Each of 300 welding tables a year carries its maker's name on the outer face of one painted steel leg, where it has to stay readable despite spatter, grinding dust and wiping. The leg's face is flat for 84 mm of its width and free for 400 mm of its height, and has two drilled holes for 3.2 mm blind rivets with 6.4 mm heads; from the middle of the nameplate's place they lie 19 mm to the left and 106 mm up, and 19 mm to the right and 106 mm down.

Paint or a printed label would suffer from spatter and wiping, so the plate is stainless steel 304, laser cut from 1.5 mm sheet. Brushing gives the finish and breaks the cut edges in the same step. The lettering is still to be laid out.

It is an upright strip, 50 x 225 mm, well inside the flat of the leg. The size follows from the rivets: their centres lie 6 mm from the long edges and 6.5 mm from the ends, so the 6.4 mm heads sit fully on the sheet. Two rivets at opposite corners hold it and stop it turning.

The holes are 3.7 mm, half a millimetre over the rivet, to take up the difference between holes cut here and holes drilled in the leg. Corners are rounded to 5 mm so that they do not catch gloves or cloths.

The part in CadQuery (millimetres):

```python
"""Nameplate."""

import cadquery as cq

NAME_WIDTH, NAME_LENGTH, NAME_THICK, NAME_RADIUS = 50, 225, 1.5, 5
RIVETS = ((-19, 106), (19, -106))
NAME_HOLE = 3.7  # takes up the error between cut and drilled holes

result = (
    cq.Workplane("XY")
    .box(NAME_WIDTH, NAME_LENGTH, NAME_THICK, centered=(True, True, False))
    .edges("|Z")
    .fillet(NAME_RADIUS)
    .faces(">Z")
    .workplane(origin=(0, 0, NAME_THICK))
    .pushPoints(RIVETS)
    .hole(NAME_HOLE)
)
```
